The front of a household cleaning robot rolls on this part, on hard floors, carpet and grit.

- It turns on a fixed steel pin, 3 mm across, whose axis is 12.5 mm above the floor.
- The holder's cheeks are at least 19 mm apart, centred on the part. Its end wall and roof are 13.5 mm from the pin's axis.
- The holder swivels, so the part also twists on the spot under load.
- Load: up to 40 N down, and 37 N level against a door sill.
- Speed: 0.5 m/s, about 380 rpm.
- No lubrication; hair and damp are normal.
- One per robot, 300,000 robots a year.

Twisting on the spot decides the shape. A straight cylinder would scrub at both ends, so this is a barrel: 25 mm across in the middle and 20.2 at the ends. Its width of 18 leaves at least 0.5 at each cheek.

I choose PA6, which runs dry on a steel pin and stands up to grit. It is injection moulded with the parting round the largest diameter, so both halves draw freely.

A solid barrel would sink as it cools. Each side is therefore hollowed, leaving a rim, a hub about 7 across and a web 2.4 thick in the middle.

The bore is cored from both ends. It narrows from 3.34 at the mouths to 3.12 at the centre, so the roller bears near its middle. Both loads together make 54 N. Even on 6 mm of length the pressure is then 54/(3 × 6) = 3 MPa.

The model, in CadQuery:

```python
"""Caster roller. The pin's axis, level in use, is z here; z = 0 is the middle of the roller's width."""

import math
import cadquery as cq

SEAT_DRAFT = 0.7
LEAD_IN = 0.3
CASTER_D = 25
CASTER_W = 18
CASTER_PIN = 3


def turned(profile):
    """The profile (radius, z) turned about z."""
    return cq.Workplane("XZ").polyline(profile).close().revolve(360, (0, 0), (0, 1))


def hole(d, z0, z1, lead):
    """A cored hole from its mouth at z0 to z1, with a lead-in. It has draft, and the size d at its far end."""
    wide = d / 2 + taper(z1 - z0, SEAT_DRAFT)
    mouth = [(wide + lead, z0), (wide, z0 + math.copysign(lead, z1 - z0))]
    return turned([(0, z0), *mouth, (d / 2, z1), (0, z1)])


def taper(depth, draft):
    return abs(depth) * math.tan(math.radians(draft))


r, half = CASTER_D / 2, CASTER_W / 2
roller = (
    cq.Workplane("XZ")
    .moveTo(0, -half)
    .lineTo(r - 2.4, -half)
    .threePointArc((r, 0), (r - 2.4, half))
    .lineTo(0, half)
    .close()
    .revolve(360, (0, 0), (0, 1))
)
for s in (1, -1):
    roller = roller.cut(
        turned([(3.4, s * half), (r - 3.8, s * half), (r - 4, s * 1.2), (3.7, s * 1.2)])
    )
    roller = roller.cut(hole(CASTER_PIN + 0.12, s * half, 0, LEAD_IN))

result = roller
```
